This is the clear guard pane on the side where open bottles enter a capping machine. Depth y is from the guard's front, height z from the floor.

It covers the opening between two posts, y 60 to 1,120 and z 832 to 1,840; 2 mm gaps are fine. M4 threads wait at z 1,865 (y 140, 590, 1,040) and z 795 (y 140, 490, 690, 1,040).

Through it pass:
- a conveyor, y 317 to 423, z 945 to 1,090, with a bracket and screw heads 10 mm proud in front;
- 66 mm bottles, 200 tall, standing on it at y 370;
- guide rails, y 327 to 413, at z 1,220.

A separate sill, y 213 to 425, closes the space below z 937. The pane must go on with the conveyor in place. Keep the bottle opening small; a tunnel outside protects hands. We need 12 a year.

Operators must see the bottles come in, and a guard must not shatter, so the pane is 5 mm polycarbonate, routed from sheet. It measures 1,056 × 1,106 mm, and seven 6 mm holes match the threads. Over the 1,070 mm between the two rows, polycarbonate moves about 1 mm more than the steel frame in 20 °C. The usual 4.5 mm holes would give only 0.5 mm; these give 2 mm, and need a 12 mm washer under each screw head.

The cut-out is open at the bottom, so the pane drops over the conveyor from above. It has three widths:

- **Up to z 939:** y 211 to 427, 2 mm clear of the sill.
- **Up to 1,090:** y 303 to 427. That leaves 4 mm behind the conveyor and 14 in front, where the bracket's screw heads take 10.
- **Up to 1,306:** 94 mm wide, which clears the rails by 4 mm each side and the bottle's top by 16.

The slot suits this one bottle, so the pane is changed with it. Polycarbonate cracks from sharp notches, so the inner corners are rounded, with 20 mm at the top of the slot.

The model, in FreeCAD:

```python
"""Side pane, drawn flat: x is the brief's depth y less 590, y is its height z from the floor, and z is the thickness."""

import FreeCAD as App
import Part
from FreeCAD import Vector
from math import sin, tan


def grid(xs, ys):
    return [(x, y) for x in xs for y in ys]


WIDTH, DEPTH = 1280, 1180
BOTTLE = 66
BOTTLE_HIGH = 200
CAP_HIGH = 16
BELT_Y, BELT_Z = 370, 1090
BELT_WIDE = 106
BEAM = 60
BEAM_Y = 245
POST = 110
OPENING = WIDTH - 2 * POST
PANE_TOP_BOLTS = (-450, 0, 450)
PANE_FOOT_BOLTS = (-450, -100, 100, 450)
PANE_BOLT_ZS = (795, 1865)
PANE_HOLE = 6      # for M4 with 12 mm washers: polycarbonate moves more than the steel frame
SILL_YS = (BEAM_Y - BEAM / 2 - 4, BELT_Y + BELT_WIDE / 2 + 4)
SILL_TOP = 937


def outline(points):
    """A face through (x, y, radius) corners."""
    arcs = []
    for before, here, after in zip(points[-1:] + points[:-1], points, points[1:] + points[:1]):
        p, r = Vector(here[0], here[1], 0), here[2]
        a = (Vector(before[0], before[1], 0) - p).normalize()
        b = (Vector(after[0], after[1], 0) - p).normalize()
        half = a.getAngle(b) / 2
        middle = p + (a + b).normalize() * (r * (1 / sin(half) - 1))
        arcs.append((p + a * (r / tan(half)), middle, p + b * (r / tan(half))))
    edges = []
    for arc, following in zip(arcs, arcs[1:] + arcs[:1]):
        edges.append(Part.Arc(*arc).toShape())
        edges.append(Part.LineSegment(arc[2], following[0]).toShape())
    return Part.Face(Part.Wire(edges))


def drill(shape, d, points, z, depth):
    """Plain holes, from z upwards."""
    return shape.cut([Part.makeCylinder(d / 2, depth, Vector(x, y, z)) for x, y in points])


def side_pane(beside):
    """A change part: its slot hugs the conveyor, the rails and the bottle. beside: the slot's edge in front of the conveyor"""
    low, high, half = PANE_BOLT_ZS[0] - 18, PANE_BOLT_ZS[1] + 18, OPENING / 2 - 2
    near, far, top = BELT_Y - BOTTLE / 2 - 14, BELT_Y + BOTTLE / 2 + 14, BELT_Z + BOTTLE_HIGH + CAP_HIGH
    opening = [(SILL_YS[0], low, 4), *beside, (near, BELT_Z + 12, 4), (near, top, 20), (far, top, 20), (far, BELT_Z + 12, 4), (SILL_YS[1], BELT_Z, 10), (SILL_YS[1], low, 4)]
    pane = outline([(-half, low, 4), *[(y - DEPTH / 2, z, r) for y, z, r in opening], (half, low, 4), (half, high, 4), (-half, high, 4)]).extrude(Vector(0, 0, 5))
    return drill(pane, PANE_HOLE, grid(PANE_TOP_BOLTS, PANE_BOLT_ZS[1:]) + grid(PANE_FOOT_BOLTS, PANE_BOLT_ZS[:1]), 0, 5)


front = BELT_Y - BELT_WIDE / 2 - 14
result = side_pane([(SILL_YS[0], SILL_TOP + 2, 6), (front, SILL_TOP + 2, 4), (front, BELT_Z, 10)])
Part.show(result)
```
